- Turned by a handwheel, it drives a tailstock's quill. Clockwise must send the quill out.
- Datum: the tailstock's rear face; "ahead" is toward the work.
- Retainer: 15 mm bore, from the datum 9 mm back; ahead of it a 22 mm recess, 4 mm deep.
- Bronze washers 1 mm thick take thrust on both sides of that bore: 15 x 21 mm ahead, 12 x 24 mm behind.
- Handwheel: 12 mm bore, hub 13 mm long, 4 x 4 x 10 mm key, held by a 2 mm washer and an M8 lock nut 9 mm high.
- Quill: M10 left-hand thread, 15 mm long. Its rear end works from 7 to 39 mm ahead, and comes back to 4.5 mm to eject the centre. At 39 mm, 8 mm of thread must hold.
- The centre's tail is 47 mm ahead with the quill at 7 mm; the screw pushes it out from there.
- Loads: 500 N backward; up to 6 Nm from the wheel.
- 500 a year.

The screw must turn freely, stay put lengthwise and push 500 N. I turn it in one piece from C45, threaded from both ends.

A 20 mm collar, 3 mm thick, sits in the retainer's recess and carries the thrust on the front bronze washer: 500 N / 116 mm² = 4.3 MPa. From collar to rear shoulder is 10.15 mm. Retainer and front washer fill 10 of it, so the screw has 0.15 mm of end play.

The wheel's seat is 11.98 mm and ends 0.5 mm inside the hub. The nut therefore clamps the hub and not the shaft's shoulder.

The M10 left-hand thread ends 47 mm ahead of the datum. That leaves 8 mm in the quill at full stroke, and it meets the centre's tail when the quill is right back.

Behind the thread is a relief 3 mm wide and 7.7 mm across, the weakest section between wheel and quill. At 6 Nm it sees 16 x 6,000 / (π x 7.7³) = 67 MPa, which is low for C45.

The part in CadQuery (millimetres):

```python
"""Feed screw."""

import cadquery as cq

SNUG = 0.02
RUNNING = 0.04
SADDLE_L = 80
QUILL_OUT = 8.5
QUILL_BACK = 1.5
TAPER_L = 40  # the centre's own shank is short, and leaves the whole stroke
FEED_D = 10
RETAINER_T = 9
JOURNAL_D = 15
THRUST_D = 21
THRUST_T = 1
END_PLAY = 0.15
WHEEL_HUB_L = 13
WHEEL_BORE = 12
WHEEL_KEY = (4, 4, 10, 2.5, 1.8)  # DIN 6885 on 12: width, height, length, depth in shaft, in hub

WHEEL_Z = -RETAINER_T - THRUST_T - END_PLAY
FEED_JOURNAL, FEED_COLLAR, FEED_RELIEF = JOURNAL_D - 2 * RUNNING, THRUST_T + 3, 3
FEED_TIP = SADDLE_L + QUILL_OUT - QUILL_BACK - TAPER_L
FEED_SEAT, FEED_END = WHEEL_Z - WHEEL_HUB_L + 0.5, WHEEL_Z - WHEEL_HUB_L - 12
END_R, SEAT_R, COLLAR_R = 8 / 2, (WHEEL_BORE - SNUG) / 2, (THRUST_D - 1) / 2
C = 0.3
# Half outline (r, z)
FEED_OUTSIDE = [
    (0, FEED_END),
    (END_R - C, FEED_END),
    (END_R, FEED_END + C),
    (END_R, FEED_SEAT),
    (SEAT_R - C, FEED_SEAT),
    (SEAT_R, FEED_SEAT + C),
    (SEAT_R, WHEEL_Z + THRUST_T),
    (FEED_JOURNAL / 2, WHEEL_Z + THRUST_T),
    (FEED_JOURNAL / 2, THRUST_T),
    (COLLAR_R - C, THRUST_T),
    (COLLAR_R, THRUST_T + C),
    (COLLAR_R, FEED_COLLAR - C),
    (COLLAR_R - C, FEED_COLLAR),
    (FEED_D / 2, FEED_COLLAR),
    (FEED_D / 2, FEED_TIP - C),
    (FEED_D / 2 - C, FEED_TIP),
    (0, FEED_TIP),
]
FEED_RELIEFS = [(7.7, FEED_COLLAR, FEED_COLLAR + FEED_RELIEF), (6.2, FEED_SEAT - 2, FEED_SEAT)]
WHEEL_KEY_Z = WHEEL_Z - WHEEL_HUB_L / 2


def key_seat(key, shaft, z):
    """The floor of a keyseat on the +x side of a shaft."""
    return cq.Workplane("YZ", origin=(shaft / 2 - key[3], 0, z)).slot2D(key[2], key[0], 90)


screw = cq.Workplane("XZ").polyline(FEED_OUTSIDE).close().revolve(360, (0, 0), (0, 1))
for d, z0, z1 in FEED_RELIEFS:
    screw = screw.cut(cq.Workplane("XY", origin=(0, 0, z0)).circle(JOURNAL_D / 2).circle(d / 2).extrude(z1 - z0))
screw = screw.cut(key_seat(WHEEL_KEY, WHEEL_BORE, WHEEL_KEY_Z).extrude(WHEEL_KEY[1]))

result = screw
```
